The camera under a toy quadcopter sits in a case of two halves; this is the lower one. Datum: lens axis at z = 0, which is also the joint between the halves; x and y from the craft's centre, lens toward -y.
- Upper half: 26 mm wide, from y -18.4 to 19, with corner radii of 7 mm in front and 4 mm behind, and a 9.8 mm lens bezel out to y -21.2. It has 3.3 mm pegs, 0.5 mm long, at (-8.4, -8.5) and (8.4, 13.5).
- Camera board: 22 x 27 x 0.8 mm, centred at y 2.5, underside at z -1.5, parts 1 mm high below. Its four corners are notched by 5.4 mm each way, which leaves room for 5.1 mm posts round the screws. It gives off heat.
- Lens: 6 mm across, with a holder 7.6 mm square behind it, centred on the lens axis, from y -14 to -11.
- MicroSD card: 11 mm wide, enters from +x at z -0.3 to 0.5.
- The craft's posts end at z 1 over x ±8.4, y -8.5 and 13.5, and take 1.4 x 6 mm screws from below.
- The floor lies 13.5 mm below the lens axis.
- 100,000 a year.

Ground clearance is short, so the half is only 5.4 mm deep and leaves 8.1 mm to the floor. Its sides lean in by 9° and its lower edge is rounded by 2.4 mm, so grass slides past. It is moulded in ABS with 1.1 mm walls, open at the joint, and draws without slides.

Four posts carry the screws. The heads bear at z -1.5, so each screw clamps both halves against the craft's post and still has 3.5 mm of thread in it. The same four screws close the case and hang it up. Shallow recesses in two of the posts take the upper half's pegs and line up the lens opening.

Two ribs rise to z -1.5 under the camera board's front and rear and support it clear of its parts. Four slots in the bottom let the heat out. The front carries half of the bezel, and the +x side the lower part of the card's slot, 11.6 mm wide.

CAD program (CadQuery, mm):

```python
"""Camera bottom."""

import math
import cadquery as cq

COVER_WALL = 1.1
VENT_WIDTH = 1.4
CLEAR_D = 1.7
HEAD_ROOM_D = 3.1
POST_D = 4.9
PEG_PLAY = 0.2
CAMERA_W, CAMERA_FRONT, CAMERA_REAR, CAMERA_HALF = 26, -18.4, 19, 5.4
CAMERA_CORNERS, CAMERA_ROUND, CAMERA_DRAFT = (7, 4), 2.4, 9  # corners at the nose and the tail
BEZEL_D = 9.8
BEZEL_FRONT = -21.2
LENS_D = 6
CAMERA_SCREWS = [(x, y) for x in (-8.4, 8.4) for y in (-8.5, 13.5)]
MODULE_Y, MODULE_Z = 2.5, -1.5
CAMERA_HEAD = -1.5
CARD = (15, 11, 0.8)  # microSD
CAMERA_VENTS = (-2.5, 1, 4.5, 8)


def slope(degrees):
    return math.tan(math.radians(degrees))


def pattern(shape, places):
    solid = shape.val()
    return cq.Workplane("XY").pushPoints(places).eachpoint(lambda place: solid.moved(place))


def turned(profile):
    """A solid of revolution about Z through (radius, height) corners."""
    return cq.Workplane("XZ").polyline(profile).close().revolve(360, (0, 0), (0, 1))


def boss(d, tip, root):
    """A drafted round boss, d across at its tip."""
    return turned([(0, tip), (d / 2, tip), (d / 2 + abs(root - tip) * slope(1), root), (0, root)])


def screw_well(seat, mouth, end, d=HEAD_ROOM_D):
    """The room of a screw whose head bears at seat: a drafted well from mouth, and a clearance hole on to end."""
    r = d / 2
    return turned([(0, mouth), (r + abs(mouth - seat) * slope(1), mouth), (r, seat), (CLEAR_D / 2, seat), (CLEAR_D / 2, end), (0, end)])


def fins(length, width, tip, root, places):
    """Drafted blocks or ribs rising from root, length x width at the tip."""
    more = (tip - root) * slope(1)
    return (
        cq.Workplane("XY", origin=(0, 0, root))
        .pushPoints(places)
        .rect(length + 2 * more, width + 2 * more)
        .extrude(tip - root, taper=1)
    )


def camera_bowl(inset):
    """The bowl's outline, drawn down from the parting face and rounded at the bottom."""
    outline = (
        cq.Sketch()
        .rect(CAMERA_REAR - CAMERA_FRONT - 2 * inset, CAMERA_W - 2 * inset)
        .vertices("<X")
        .fillet(CAMERA_CORNERS[0] - inset)
        .reset()
        .vertices(">X")
        .fillet(CAMERA_CORNERS[1] - inset)
        .reset()
    )
    return (
        cq.Workplane("YX", origin=(0, (CAMERA_FRONT + CAMERA_REAR) / 2, 0))
        .placeSketch(outline)
        .extrude(CAMERA_HALF - inset, taper=CAMERA_DRAFT)
        .faces("<Z")
        .edges()
        .fillet(CAMERA_ROUND - inset)
    )


def along_y(profile, angle=360):
    """A solid of revolution about Y through (radius, y) corners."""
    return cq.Workplane("XY").polyline(profile).close().revolve(angle, (0, 0), (0, 1))


def camera_vents():
    height = CAMERA_HALF + 0.5
    more = height * slope(1)
    tip = cq.Sketch().rect(12, VENT_WIDTH).vertices().fillet(0.6).reset()
    root = cq.Sketch().rect(12 + 2 * more, VENT_WIDTH + 2 * more).vertices().fillet(0.6 + more).reset()
    vent = (
        cq.Workplane("XY", origin=(0, 0, -height))
        .placeSketch(tip, root.moved(cq.Location((0, 0, height))))
        .loft(ruled=True)
    )
    return pattern(vent, [(0, y) for y in CAMERA_VENTS])


# The lower half of the bezel
r = BEZEL_D / 2
bezel = along_y([(0, BEZEL_FRONT), (r - 0.6, BEZEL_FRONT), (r - 0.1, BEZEL_FRONT + 0.6), (r + 0.4, CAMERA_FRONT + 3.4), (0, CAMERA_FRONT + 3.4)], 180)

# Posts for the four screws and ribs that trap the module
posts = pattern(boss(POST_D + 0.2, 0, -CAMERA_HALF), CAMERA_SCREWS)
webs = fins(2.6, 1, 0, -CAMERA_HALF, [(math.copysign(CAMERA_W / 2 - 1.4, x), y) for x, y in CAMERA_SCREWS])
ribs = fins(7, COVER_WALL, MODULE_Z, -CAMERA_HALF + COVER_WALL / 2, [(0, MODULE_Y + y) for y in (-12, 12)])
cavity = camera_bowl(COVER_WALL).cut(posts).cut(webs)

# Sockets for the other half's pegs
sockets = pattern(boss(CLEAR_D + 1.6 + PEG_PLAY, -0.7, 0), CAMERA_SCREWS[::3])

# The lens' bore and the slot for the card
r = LENS_D / 2 + 0.1
bore = along_y([(0, BEZEL_FRONT - 1.5), (r + 0.5, BEZEL_FRONT - 1), (r + 0.5, BEZEL_FRONT), (r, BEZEL_FRONT + 0.6), (r, CAMERA_FRONT + 3.5), (0, CAMERA_FRONT + 3.5)])
more = 1.7 * slope(1)
card_slot = (
    cq.Workplane("YX", origin=(CAMERA_W / 2, MODULE_Y, 1))
    .rect(CARD[1] + 0.6 + 2 * more, 4 + 2 * more)
    .extrude(1.7, taper=1)
)

wells = pattern(screw_well(CAMERA_HEAD, -CAMERA_HALF - 1, 0), CAMERA_SCREWS)

result = (
    camera_bowl(0)
    .union(bezel)
    .cut(cavity)
    .union(ribs)
    .cut(sockets)
    .cut(bore)
    .cut(camera_vents())
    .cut(card_slot)
    .cut(wells)
)
```
